- When a soft finger actuator is drained, its stretched rubber pulls its root towards the fingertip. This part holds the root back.
- Datum: the sewing surface on the back of the hand, under the actuator's port screw.
- Port screw: 4.83 mm over the thread, parallel to the surface, axis 8 mm above it.
- This part is clamped on the screw between a cloth stirrup in front and a steel washer of 10 mm diameter behind.
- A hose barb, 7.9 mm across flats, continues backwards along the same axis.
- The part is sewn to the surface behind the clamp; neighbouring actuators lie 22 mm apart.
- Pull: up to 60 N, repeated at every release.
- Sweat and some water. 100 a year.

The pull has to get from a screw 8 mm up to a seam on the hand. Polyester webbing that doesn't stretch does this with one fold: an upright leaf on the screw and a foot running back under the barb. It is 0.5 mm thick, so it adds little to the clamped stack, and 12 mm wide. The laser seals the cut edges, which would otherwise fray at the hole.

The hole is 4.9 mm, a close fit on the thread and far smaller than the 10 mm washer, so the washer can't pull through. Beside the hole 7.1 mm of webbing remains; 60 / (7.1 x 0.5) is 17 N/mm², which is light for polyester.

The foot is 18 mm long, enough for a box stitch behind the clamp.

CAD program (CadQuery, mm):

```python
"""Root tab. Its foot is box-stitched down behind the actuator, under the barb.
The origin is the middle of the upright leaf's top edge: x runs down to the hand, z points to the fingertip.
The port screw's axis is at x = 7, and the sewing surface at x = 15."""

import cadquery as cq

BORE_H = 9
WALL = 2
SKIN = 0.5
OUTSIDE = WALL + SKIN  # how far the skin's surface lies from the bore
HEIGHT = BORE_H + 2 * OUTSIDE
AXIS_Z = HEIGHT / 2
PORT_HOLE = 4.9
KNIT = 0.5
ROOT_TAB_W, ROOT_TAB_FOOT = 12, 18  # the tab's width, and the length of its foot behind the fold

band = (
    cq.Workplane("XZ")
    .lineTo(HEIGHT, 0)
    .tangentArcPoint((KNIT, -KNIT))
    .line(0, -ROOT_TAB_FOOT)
    .line(KNIT, 0)
    .line(0, ROOT_TAB_FOOT)
    .tangentArcPoint((-2 * KNIT, 2 * KNIT))
    .lineTo(0, KNIT)
    .close()
    .extrude(ROOT_TAB_W / 2, both=True)
)
port_hole = cq.Workplane("XY").center(HEIGHT - AXIS_Z, 0).circle(PORT_HOLE / 2).extrude(1.5 * KNIT, both=True)

result = band.cut(port_hole)
```
